- Pull handle for a fan module of about 800 g, changed by one hand; three fingers go behind the bar.
- Datum: the front of a perforated steel grille, and the module's underside.
- Upper fixing: two 2.9 mm tapping screws through the grille from behind, at ±3 mm, 77.2 mm up, reaching 8.9 mm forward.
- Lower fixing: a steel tongue 8 mm wide and 1.5 mm thick, underside 3.7 mm up, reaching 23.3 mm forward. Its M3 thread is 18.8 mm forward, with a collar 1.3 mm high on top. The screw comes from below and must not stand out.
- A folded steel edge, 2.4 mm high, crosses 2.8 to 6.8 mm forward; soft foam lies behind it.
- A thumb button above comes down to 81 mm.
- A door closes 31.8 mm forward.
- Accidental pull: 150 N. Exhaust air at about 50 °C.
- 100,000 a year.

A hand pulls on this in 50 °C air, and 100,000 a year pays for a mould, so it is PC-ABS: tough, and comfortable to hold. It is a plain U, 79.6 mm long and 14.4 mm wide, reaching 27.8 mm forward. That leaves 4 mm to the door. Behind the bar there is an opening 65 mm long and 20.8 mm deep for three fingers.

The bar is 7 mm deep, cored from behind by four pockets that leave a 2.8 mm front wall and a smooth face to the palm. The fingers pull on the back, where square edges would dig into them, so its two long edges are rounded by 1 mm. That leaves 2 mm of flat beside the pockets, and the rounds run on along the legs' inner edges to the grille. With 150 N at mid-span and free ends, bending is 150 x 72.4 / 4 / 57 mm³ = 48 MPa, below the roughly 55 MPa at which PC-ABS yields at room temperature; in 50 °C air it needs a test.

The upper leg has two 2.4 mm holes for the tapping screws. The lower leg has a pocket that slides over the tongue, and its screw head is sunk 0.3 mm. The heel steps up to 2.55 mm to clear the folded edge. The main faces draw front to back with 0.6 to 1° of draft; only the lower screw's hole needs a side pin.

The model, in FreeCAD:

```python
"""Handle. Forward is -y: the grille's front lies at y = 6.8, the module's underside at z = 0."""

from math import radians, tan
import FreeCAD as App
import Part
from FreeCAD import Vector

BAND = 81.5
SINK_D, SINK_ANGLE, CLEAR = 5.4, 120, 3.4  # countersink and clearance hole for a thin-sheet M3 screw
DRAFT = 0.6
GRILLE_T = 0.6
GRILLE_Y = 6.8
GRILLE_Z = (3.1, BAND)
HANDLE_W, HANDLE_L, HANDLE_Y, HANDLE_Z, GRIP, LEG = 14.4, 79.6, -21, 41, 7, 7.2
HEEL_Z, OPENING = HANDLE_Z - HANDLE_L / 2, HANDLE_L - 2 * LEG
UPPER_SCREWS = [(x, HANDLE_Z + (HANDLE_L - LEG) / 2) for x in (-3, 3)]
LOWER_SCREW_Y, LOWER_SCREW_SUNK = -12, 0.5  # sunk from the heel's height at the grille; the draft leaves 0.3 at the screw
BRACKET_W = 8
BRACKET_Z = GRILLE_Z[0] + GRILLE_T
RELIEF_Y, RELIEF_Z = -0.5, 2.55  # the lower leg steps up over the folded steel edge and the foam
SLOPE = tan(radians(DRAFT))


def drafted_block(width, length, y, z, depth, slope_x=SLOPE, slope_z=SLOPE):
    """A block centred on x = 0 and z that runs forward from y and narrows on the way."""
    dx, dz = depth * slope_x, depth * slope_z
    return Part.makeWedge(
        -width / 2 + dx, y - depth, z - length / 2 + dz, z - length / 2, -width / 2,
        width / 2 - dx, y, z + length / 2 - dz, z + length / 2, width / 2,
    )


def handle_block():
    """The handle's outside, before the grip is opened."""
    block = drafted_block(HANDLE_W, HANDLE_L, GRILLE_Y, HANDLE_Z, GRILLE_Y - HANDLE_Y)
    ends = [e for e in block.Edges if e.CenterOfMass.y < HANDLE_Y + 0.1 and abs(e.CenterOfMass.x) < 1]
    block = block.makeFillet(5, ends)
    sides = [e for e in block.Edges if e.CenterOfMass.y < GRILLE_Y - 0.1 and abs(e.CenterOfMass.x) > 1]
    return block.makeFillet(1, sides)


LOWER_SCREW = Vector(0, LOWER_SCREW_Y, HEEL_Z + LOWER_SCREW_SUNK)

low, high, lean = HANDLE_Z - OPENING / 2, HANDLE_Z + OPENING / 2, (GRILLE_Y - HANDLE_Y - GRIP) * SLOPE

outline = [(GRILLE_Y, low), (GRILLE_Y, high), (HANDLE_Y + GRIP, high - lean), (HANDLE_Y + GRIP, low + lean)]
opening = Part.Face(
    Part.makePolygon([Vector(-HANDLE_W, y, z) for y, z in outline + outline[:1]])
).extrude(Vector(2 * HANDLE_W, 0, 0))
opening = opening.makeFillet(
    3,
    [e for e in opening.Edges if e.CenterOfMass.y < HANDLE_Y + GRIP + 0.1 and abs(e.CenterOfMass.x) < 1],
)

relief = Part.makeBox(2 * HANDLE_W, GRILLE_Y - RELIEF_Y, RELIEF_Z, Vector(-HANDLE_W, RELIEF_Y, 0))

# the bar is cored from behind
core_w, core_l, core_r = HANDLE_W - 6.4, 15, 1
core_y, core_depth, core_slope = HANDLE_Y + GRIP + 3, GRIP + 3 - 2.8, tan(radians(1))
corner = Part.makeCone(
    core_r, core_r - core_depth * core_slope, core_depth, Vector(0, 0, 0), Vector(0, 0, 1), 90
).rotated(Vector(0, 0, 0), Vector(1, 0, 0), 90)
corners = [
    corner.rotated(Vector(0, 0, 0), Vector(0, 1, 0), turn).translated(
        Vector(sx * (core_w / 2 - core_r), core_y, HANDLE_Z + sz * (core_l / 2 - core_r))
    )
    for sx, sz, turn in [(1, 1, 0), (1, -1, 90), (-1, -1, 180), (-1, 1, 270)]
]
core = drafted_block(core_w, core_l - 2 * core_r, core_y, HANDLE_Z, core_depth, core_slope, 0)
core = core.multiFuse(
    [drafted_block(core_w - 2 * core_r, core_l, core_y, HANDLE_Z, core_depth, 0, core_slope)] + corners
).removeSplitter()
cores = [core.translated(Vector(0, 0, 16.3 * i)) for i in (-1.5, -0.5, 0.5, 1.5)]

# pocket for the steel tongue
pocket = drafted_block(BRACKET_W + 1.4, 3.9, GRILLE_Y, BRACKET_Z + 1.75, GRILLE_Y - HANDLE_Y - 3.5)

upper_depth = GRILLE_Y - HANDLE_Y - 3.5
upper_holes = [
    Part.makeCone(1.2, 1.2 - upper_depth * SLOPE, upper_depth, Vector(x, GRILLE_Y, z), Vector(0, -1, 0))
    for x, z in UPPER_SCREWS
]

lower_recess = Part.makeCylinder(SINK_D / 2, LOWER_SCREW_SUNK, Vector(0, LOWER_SCREW_Y, HEEL_Z))
lower_hole = Part.makeCylinder(CLEAR / 2, BRACKET_Z + 0.5 - HEEL_Z - LOWER_SCREW_SUNK, LOWER_SCREW)
lower_sink = Part.makeCone(SINK_D / 2, 0, SINK_D / 2 / tan(radians(SINK_ANGLE / 2)), LOWER_SCREW)

handle = handle_block().cut(opening)
grip_edges = [
    e
    for e in handle.Edges
    if abs(e.CenterOfMass.x) > 1 and abs(e.CenterOfMass.y - HANDLE_Y - GRIP) < 0.1
]  # the bar's back edges, where the fingers pull
handle = handle.makeFillet(1, grip_edges)  # runs on along the legs' inner edges
for tool in [relief, *cores, pocket, *upper_holes, lower_recess, lower_hole.fuse(lower_sink)]:
    handle = handle.cut(tool)

result = handle.removeSplitter()
Part.show(result)
```
